- Carries a microplate under read heads, and out through a doorway for loading by hand or gripper. Wells are also read from below.
- Plate: 127.76 × 85.48 mm ±0.25, 250 g, long side along the way out.
- Datum: plate's centre; heights from the linear carriage's downward face.
- Carriage: centred 137 behind; M3 threads on a 20 square. A belt anchor stands on top, 162.25 behind, with M3 threads 18 apart.
- Corner pusher, 5.6 × 4.8: slides fore and aft, 42 right. Its lug, 100 to 108 behind, reaches out to the right and moves 2 forward and 5.5 back. A spring, 16 × 4.4, follows. The cover's M3 screws are 33 right, 80 and 118 behind.
- Home sensor: slot 9 high, centred 3.5 down and 137 behind, from 51.5 left.
- Shipping pin: Ø4, 47.5 right, 55 forward.
- Room: heated plate 8 below; doorway 108 wide.
- 60 °C, 70% ethanol; 800 a year.

Only 8 mm lies between carriage and heated plate, so the carrier is a flat 7 mm plate that runs 1 mm above the heat. The carriage's and anchor's screws are countersunk from below, since any proud head would scrape.

Sag must stay well under that 1 mm. If the whole arm were as thin as at the finger gaps, 2.5 N would bend it 2.5 × 123³ / (3 × 69,000 × 160) = 0.14 mm at the plate's centre, and under 0.3 at the nose. Aluminium is stiff enough, and light to move.

The nest is 86.3 × 128.5 mm, about 0.5 mm over the largest plate. Its corners are relieved, so the cutter's radius can't hold the plate off the walls, and a 1 mm bevel leads it in. Ledges 4 and 5 mm wide leave the wells open from below. At mid-length the side walls drop to 4.5 mm over 40 mm, for fingers or a gripper.

Nest, pusher groove and lug pocket open upward, so one milling set-up makes them. A window behind the nest saves 46 g. A tab on the left trips the home sensor, and a dimple marks well A1.

CAD program (CadQuery, mm):

```python
"""Carrier. Origin: the nest's centre, on the underside, 7 below the carriage's face; X points right, Y backward."""

import cadquery as cq

FORE = -230
FILTER_Y = -105
MONO_Y = -55
PARK_Y = (FILTER_Y + MONO_Y) / 2  # the nest's middle in the instrument, midway between the read heads; in this program it lies at 0
Y_OUT = 254
CARRIAGE_HOLES = 20
CARRIER_T = 7
CARRIER_W = 104
NOSE = 70
TAIL = 137
BELT_R = 6.75
X_BELT_Y = 36
ANCHOR_T = 8
ANCHOR_PITCH = 18
ANCHOR_Y = TAIL + X_BELT_Y - BELT_R - ANCHOR_T / 2
NEST_W, NEST_L, NEST_Z, GRIP_Z = 86.3, 128.5, 2, 4.5  # SBS nest
A1_MARK = (4.5 - CARRIER_W / 2, 14 - NOSE)
PUSHER_X, PUSHER_W, LUG_W = 42, 5.6, 8
PUSHER_FORE, PUSHER_BACK, PUSHER_END = 2, 4, 5.5  # from the plate's corner: with no plate, ejected, and at its rear stop
LUG_Y = FORE - (PARK_Y - Y_OUT) - PUSHER_BACK  # the chamber's wall beside the doorway, its inside at FORE, holds the lug back at the end of the way out
PUSHER_SPRING = 16
COVER_HOLES = [(33, 80), (33, 118)]
LOCK_HOLE = (47.5, -55)
LOCK_TIP = 4
CLEAR = {2.5: 2.9, 3: 3.4, 4: 4.5, 5: 5.5}


def window(width, length, radius, x=0, y=0):
    return cq.Workplane("XY").center(x, y).rect(width, length).extrude(CARRIER_T).edges("|Z").fillet(radius)


half, end, spring_end = CARRIER_W / 2, ANCHOR_Y + ANCHOR_T / 2, LUG_Y + LUG_W + PUSHER_SPRING

# the tab on the left is the flag for X home
outline = [
    (-half, -NOSE),
    (half, -NOSE),
    (half, TAIL),
    (16, end),
    (-16, end),
    (-half, TAIL + 8),
    (-half - 10, TAIL + 8),
    (-half - 10, TAIL - 8),
    (-half, TAIL - 8),
]
carrier = (
    cq.Workplane("XY")
    .polyline(outline)
    .close()
    .extrude(CARRIER_T)
    .edges("|Z and <Y")
    .fillet(4)
    .edges(cq.selectors.BoxSelector((-half - 1, TAIL - 9, 0), (-half + 1, TAIL + 9, CARRIER_T)))
    .fillet(6)
    .cut(window(NEST_W - 8, NEST_L - 10, 6))
    .cut(window(62, 40, 8, -10, 95))
)

# SBS nest, with relieved corners
nest = (
    cq.Workplane("XY", origin=(0, 0, NEST_Z))
    .rect(NEST_W, NEST_L)
    .extrude(CARRIER_T)
    .rarray(NEST_W - 3, NEST_L - 3, 2, 2)
    .circle(4)
    .extrude(CARRIER_T)
)
carrier = carrier.cut(nest)

# for the pusher, its lug and its spring
lug = cq.Workplane("XY", origin=(PUSHER_X, LUG_Y - PUSHER_FORE, NEST_Z)).box(
    20, PUSHER_FORE + LUG_W + PUSHER_END, CARRIER_T, centered=False
)
groove = (
    cq.Workplane("XY", origin=(PUSHER_X, NEST_L / 2 - 12, NEST_Z))
    .box(PUSHER_W + 0.4, spring_end - NEST_L / 2 + 12, CARRIER_T, centered=(True, False, False))
    .union(lug)
    .edges("|Z")
    .filter(lambda e: e.Center().y < spring_end - 1)
    .fillet(2.1)
)
spring = cq.Workplane("XY", origin=(PUSHER_X, spring_end - 2.25, NEST_Z)).slot2D(11, 4.5).extrude(CARRIER_T)
carrier = carrier.cut(groove).cut(spring)

# lead-in
lead_in = (
    cq.Workplane("XY", origin=(0, 0, CARRIER_T - 1))
    .rect(NEST_W, NEST_L)
    .workplane(offset=1)
    .rect(NEST_W + 2, NEST_L + 2)
    .loft(ruled=True)
)
carrier = carrier.cut(lead_in)

# gaps for fingers or a gripper
gaps = cq.Workplane("XY", origin=(0, 0, GRIP_Z)).box(
    CARRIER_W, 40, CARRIER_T - GRIP_Z, centered=(True, True, False)
)
carrier = carrier.cut(gaps)

# marks the corner of well A1
mark = cq.Solid.makeCone(0, 1, 1, pnt=cq.Vector(*A1_MARK, CARRIER_T - 1))
carrier = carrier.cut(cq.Workplane(obj=mark))

top = cq.Workplane("XY", origin=(0, 0, CARRIER_T))
carrier = carrier.copyWorkplane(top).pushPoints(COVER_HOLES).hole(3)
carrier = carrier.copyWorkplane(top).pushPoints([LOCK_HOLE]).hole(LOCK_TIP + 0.5)

# For ISO 10642 M3, from below.
carrier = (
    carrier.copyWorkplane(cq.Workplane("YX", origin=(0, TAIL, 0)))
    .rarray(CARRIAGE_HOLES, CARRIAGE_HOLES, 2, 2)
    .cskHole(CLEAR[3], 6.8, 90)
)
carrier = (
    carrier.copyWorkplane(cq.Workplane("YX", origin=(0, ANCHOR_Y, 0)))
    .pushPoints([(0, -ANCHOR_PITCH / 2), (0, ANCHOR_PITCH / 2)])
    .cskHole(CLEAR[3], 6.8, 90)
)

result = carrier
```
